- Hinge shaft for the tilting sun reflector on a compass sight; set by hand, it must stay put.
- Datum: hinge axis x, at the reflector's mid-width.
- Support on one side only: a lug from x = 17 to 25.5 mm with a 4.0 mm bore. Outside it go a wave washer needing 0.6 mm and an M3 nut 2.4 mm high.
- Reflector frame: 31 mm wide, its flat underside in the plane of the axis. Two M2 countersunk screws pass through it at x = ±12.5 mm, 0.8 mm from the axis.
- Load: a 10 N finger push at the frame's far edge, x = -15.5 mm.
- Salt air, -30 to +60 °C; non-magnetic.
- 300 a year.

One lug carries everything, so the shaft is a short cantilever. It is turned from phosphor bronze, which is strong, non-magnetic and runs well in a brass lug.

The body is 6 mm across. Over 31.3 mm its upper half is milled away, so the frame lies flat with its underside on the hinge axis and two M2 threads below it. The frame has 0.3 mm of room at the end where a full round collar remains. The half-round section at the screw nearer the lug is the weakest: even without the frame's help it sees 10 N × 28 mm / 2.7 mm³ = 104 MPa, which the bronze carries.

The collar's face bears on the lug at x = 17. From there a pin 3.96 mm across runs through the bore and stops 0.3 mm inside the lug's outer face. The washer therefore presses on the lug and not on the pin, and the nut on the M3 end sets the drag. The pin's end is chamfered down to the thread.

CAD program (FreeCAD, mm):

```python
"""Reflector spindle. A nut and a wave washer draw its shoulder against the bracket's lug."""

import FreeCAD as App
import Part
from FreeCAD import Vector

M2, M3 = 2, 3
PITCH = {M3: 0.5}
RELIEF = {M3: 0.9}
RUN = 0.04
ARM_END = 25.5
MIRROR_W = 31
SPINDLE_D, SPINDLE_PIN_D, SPINDLE_END = 6, 4, 33.5
SPINDLE_FLAT, SPINDLE_SHOULDER = MIRROR_W + 0.6, ARM_END - 0.3
LUG_X = 17
MIRROR_HOLES = [(x, 0.8) for x in (-12.5, 12.5)]

pin = SPINDLE_PIN_D - RUN
bevel = (pin - M3) / 2
thread_bevel = 0.7 * PITCH[M3]
root = M3 / 2 - thread_bevel
relief = SPINDLE_SHOULDER + RELIEF[M3]

profile = [
    (-MIRROR_W / 2, 0),
    (-MIRROR_W / 2, SPINDLE_D / 2),
    (LUG_X, SPINDLE_D / 2),
    (LUG_X, pin / 2),
    (SPINDLE_SHOULDER - bevel, pin / 2),
    (SPINDLE_SHOULDER, pin / 2 - bevel),
    # A thread under a shoulder, with its relief and a chamfered end.
    (SPINDLE_SHOULDER, root),
    (relief, root),
    (relief, M3 / 2),
    (SPINDLE_END - thread_bevel, M3 / 2),
    (SPINDLE_END, root),
    (SPINDLE_END, 0),
]
outline = Part.makePolygon([Vector(x, 0, z) for x, z in profile + profile[:1]])
turned = Part.Face(outline).revolve(Vector(0, 0, 0), Vector(1, 0, 0), 360)

flat = Part.makeBox(SPINDLE_FLAT, SPINDLE_D, SPINDLE_D, Vector(-SPINDLE_FLAT / 2, -SPINDLE_D / 2, 0))
holes = [Part.makeCylinder(M2 / 2, SPINDLE_D, Vector(x, y, -SPINDLE_D)) for x, y in MIRROR_HOLES]

result = turned.cut(flat).cut(holes).removeSplitter()
Part.show(result)
```
